Customers bolt their grippers to this face, often many times over, so it has to keep its fit. It turns with the last reducer of a 130 kg robot arm.

Datum: the carrier's face, z = 0, with +z toward the reducer; angles from +X.
- Tool side, at z = -29: ISO 9409-1-125-6-M10, so Ø160 outside, Ø80 H7 recess, six M10 on Ø125 and a Ø10 H7 dowel hole on that circle at 0°.
- Carrier: Ø118, enters 6 mm; nine M8 threads on Ø100, in threes 20° apart, centred at 60°, 180° and 300°; Ø6 dowel at radius 38, 180°.
- The reducer's fixed case begins at z = 8. Its flange, which begins at z = 22, has a Ø6 hole at radius 73, 180°, into which a gauge pin must pass at zero.
- Grease is filled through the centre, by an M10 x 1 plug.

Torque peaks at 970 N m; the load weighs 1,275 N. Oil mist, indoors. Make 300 a year.

Both faces are given, so the work lies in fitting two screw rings into 29 mm without weakening either.

The nine M8 screws clamp 16 mm and sink 13 mm into the tool face, which puts their heads 5 mm below it, clear of any gripper. Their Ø15 counterbores leave 2.5 mm to the Ø80 recess. The six M10 threads start at 30° and so fall between the clusters; they are 16 mm deep.

Repeated bolting wears threads and the pilot, hence 42CrMo4. The body is round and is turned from bar. Both seats and all holes are then cut on the mill. The seats open opposite ways, so the part is turned over between them and set by the finished carrier's seat and the gauge pin's hole, which keeps the tool's recess true to the carrier's.

A rim reaches back 6 mm round the carrier and stops 2 mm short of the fixed case. A Ø6 hole runs right through it for the gauge pin, and the grease thread lies in the middle of the recess.

Paint would spoil the fits. Blackening adds about a micrometre and still gives some protection with oil.

CAD program (FreeCAD, mm):

```python
"""Tool flange."""

import math
import FreeCAD as App
import Part
from FreeCAD import Vector

FLANGE_OUT = 225  # wrist centre to the tool face
UP = Vector(0, 0, 1)
DOWN = Vector(0, 0, -1)
LEAD = 0.8  # lead-in chamfer of seats and spigots
TIGHT = 0.03  # comes off the bore for a bearing's outer ring (N7) or for a dowel
WRIST_DOWEL = (6, 16)  # one clocks each reducer's case, and one its carrier

# M10 thread
PITCH, DRILL = 1.5, 8.5

# Cycloidal reducer, size 42N
CASE_CIRCLE = 146
NOSE = 118  # the carrier's diameter
NOSE_CIRCLE = 100
CLUSTER = 3  # screws between two spur gears
SPREAD = 20  # degrees from one to the next
NOSE_SCREW, GRIP = 8, 16  # M8, and what it clamps
CLEAR, SINK = 9, 15  # clearance hole and counterbore
CLOCK = 180  # angle of the dowel hole through the case's flange

NOSE_SEAT = 6
PORT, PORT_PITCH, PORT_LENGTH = 10, 1, 8  # grease plugs DIN 906 M10 x 1
TWIST_FACE = 196  # wrist centre to the carrier's face
TOOL_D, TOOL_CIRCLE, TOOL_RECESS, TOOL_DOWEL, TOOL_THREAD = 160, 125, (80, 8), (10, 12), (10, 16)  # ISO 9409-1-125-6-M10
TOOL_FACE = TWIST_FACE - FLANGE_OUT


def polar(r, angle, z):
    return Vector(r * math.cos(math.radians(angle)), r * math.sin(math.radians(angle)), z)


def blind(at, way, d, depth, drill, drilled):
    """A tapped or reamed hole from its mouth; drilled: depth of the drill's full diameter."""
    tip = drill / 2 / math.tan(math.radians(70))
    return Part.makeCylinder(d / 2, depth, at, way).fuse([
        Part.makeCylinder(drill / 2, drilled, at, way),
        Part.makeCone(drill / 2, 0, tip, at + way * drilled, way),
    ])


def reamed(at, way, d, depth):
    return blind(at, way, d, depth, round(d - 0.2, 1), depth + 0.5)


# Turned piece, with its free edges broken
flange = Part.makeCylinder(TOOL_D / 2, NOSE_SEAT - TOOL_FACE, Vector(0, 0, TOOL_FACE))
flange = flange.makeChamfer(1, [e for e in flange.Edges if isinstance(e.Curve, Part.Circle)])

# Tool pilot and carrier seat, with their lead-ins
pilot_floor = TOOL_FACE + TOOL_RECESS[1]
flange = flange.cut([
    Part.makeCylinder(TOOL_RECESS[0] / 2, TOOL_RECESS[1] + 1, Vector(0, 0, TOOL_FACE - 1)),
    Part.makeCylinder(NOSE / 2, NOSE_SEAT + 1),
])
rims = [
    e for e in flange.Edges
    if isinstance(e.Curve, Part.Circle)
    and e.Curve.Radius < NOSE / 2 + 1
    and min(abs(e.CenterOfMass.z - TOOL_FACE), abs(e.CenterOfMass.z - NOSE_SEAT)) < 0.01
]
flange = flange.makeChamfer(LEAD, rims)

cuts = []

# Carrier screws, counterbored from the tool face
for middle in (60, 180, 300):
    for k in range(CLUSTER):
        at = polar(NOSE_CIRCLE / 2, middle + (k - (CLUSTER - 1) / 2) * SPREAD, TOOL_FACE - 1)
        cuts.append(Part.makeCylinder(CLEAR / 2, 2 - TOOL_FACE, at).fuse(
            Part.makeCylinder(SINK / 2, 1 - TOOL_FACE - GRIP, at)))

# Carrier dowel, just inside one cluster of screws
cuts.append(reamed(Vector(1.5 * NOSE_SCREW - NOSE_CIRCLE / 2, 0, 0), DOWN, WRIST_DOWEL[0] - TIGHT, WRIST_DOWEL[1] / 2))

# Zero hole
cuts.append(Part.makeCylinder(WRIST_DOWEL[0] / 2, NOSE_SEAT - TOOL_FACE + 2, polar(CASE_CIRCLE / 2, CLOCK, TOOL_FACE - 1)))

# Tool screws
for k in range(6):
    at = polar(TOOL_CIRCLE / 2, 30 + 60 * k, TOOL_FACE)
    cuts.append(blind(at, UP, *TOOL_THREAD, DRILL, TOOL_THREAD[1] + 2 * PITCH))

# Tool dowel
cuts.append(reamed(Vector(TOOL_CIRCLE / 2, 0, TOOL_FACE), UP, *TOOL_DOWEL))

# Grease port
at = Vector(0, 0, pilot_floor)
cuts.append(Part.makeCylinder(PORT / 2, PORT_LENGTH + 3 * PORT_PITCH, at).fuse(
    Part.makeCylinder((PORT - PORT_PITCH) / 2, 1 - pilot_floor, at)))

result = flange.cut(cuts).removeSplitter()
Part.show(result)
```
